This part joins the inlet tube of a vacuum gauge to its measuring cell, holds two deposit-catching discs and carries the gauge's body. Heights are from the body's lower face, upward on the axis.

- Tube: end Ø11.95, from 4 up to 7; gas-tight, without a crevice on the gas side.
- Lower disc: Ø15.8 × 0.5, underside at 8.5, open below within Ø13.4.
- Upper disc: Ø17.8 over its tabs, 0.5 thick, underside at 10. Gas passes outside its Ø14.5 edge.
- Cell lid: Ø19.95 × 1.5, underside at 11; gas-tight.
- Body ring: bore Ø33 with a 0.3 chamfer, from 4 to 8. An M32 × 1 nut, from 0 to 4, pulls it up against this part with 2.3 kN.
- Room above 8: Ø38.
- Inside: vacuum to 5 bar absolute, chlorine, CF4 and oxygen plasma.
- Hand load: 150 N sideways, 61 mm above the ring's top.
- 4,000 a year.

Process gas and welding both point to 316L. The part is turned from bar: thread, ring seat and tube socket in one chucking, so body and tube share an axis, and the stepped bores in a second.

A Ø36 × 1.5 shoulder stops the ring. The 2.3 kN clamp presses on about 131 mm², or 18 MPa, and shears the shoulder at 2300/(π × 33 × 1.5) = 15 MPa. Below it, a Ø32.95 seat centres the ring.

The underside is hollowed Ø27 × 4. This leaves a 3 mm web round the tube's end, so a laser seam from the gas side can melt the joint right through.

Bores of Ø14, 16, 18 and 20 step upward at 7, 8.5, 10 and 11, so each disc and the lid drops onto its own ledge from above. The top collar is Ø21, leaving a 0.5 mm rim round the lid. A seam from outside melts through rim and ledge and closes the gap.

The part in OpenSCAD (millimetres):

```openscad
// Shield housing.

$fn = 96;

SLIP = 0.05;  // play of a spigot
EDGE = 0.3;  // chamfers outside
LEAD_IN = 0.2;  // chamfers at sockets
SOCKET_D = 12;  // weld sockets for the tube's ends
BASE_FLOOR = 8;
BASE_BORE = 33;
NUT_M = 32;
NUT_THREAD_L = 6.5;
SHOULDER_D = 36;
SHOULDER_T = 1.5;
HOLLOW_D = 27;
HOLLOW_H = 4;
HOUSING_FLOOR = 7;
HOUSING_H = 11.5;
SEAM_D = 21;
PLENUM_D = 14;
BAFFLE_SEAT = 16;
BAFFLE_LEDGE = 8.5;
SHIELD_SEAT = 18;
SHIELD_LEDGE = 10;
LID_SEAT = 20;  // centres the cell lid on the air side; the closing seam melts through rim and ledge
LID_LEDGE = 11;
eps = 0.01;

module body() {
    // threaded end, chamfered at the bottom
    cylinder(h = 2 * EDGE, r1 = NUT_M / 2 - 2 * EDGE, r2 = NUT_M / 2);
    translate([0, 0, 2 * EDGE])
        cylinder(h = BASE_FLOOR - 2 * EDGE, d = NUT_M);
    // spigot and shoulder
    translate([0, 0, NUT_THREAD_L])
        cylinder(h = BASE_FLOOR - NUT_THREAD_L + eps, d = BASE_BORE - SLIP);
    translate([0, 0, BASE_FLOOR])
        cylinder(h = SHOULDER_T, d = SHOULDER_D);
    cylinder(h = HOUSING_H, d = SEAM_D);
}

difference() {
    body();
    translate([0, 0, -eps])
        cylinder(h = HOLLOW_H + eps, d = HOLLOW_D);
    for (seat = [
        [SOCKET_D, 0],
        [PLENUM_D, HOUSING_FLOOR],
        [BAFFLE_SEAT, BAFFLE_LEDGE],
        [SHIELD_SEAT, SHIELD_LEDGE],
        [LID_SEAT, LID_LEDGE]
    ])
        translate([0, 0, seat[1]])
            cylinder(h = HOUSING_H, d = seat[0]);
    // lead-in of the socket, at the hollow's ceiling
    translate([0, 0, HOLLOW_H - eps])
        cylinder(h = LEAD_IN + eps, r1 = SOCKET_D / 2 + LEAD_IN + eps, r2 = SOCKET_D / 2);
}
```
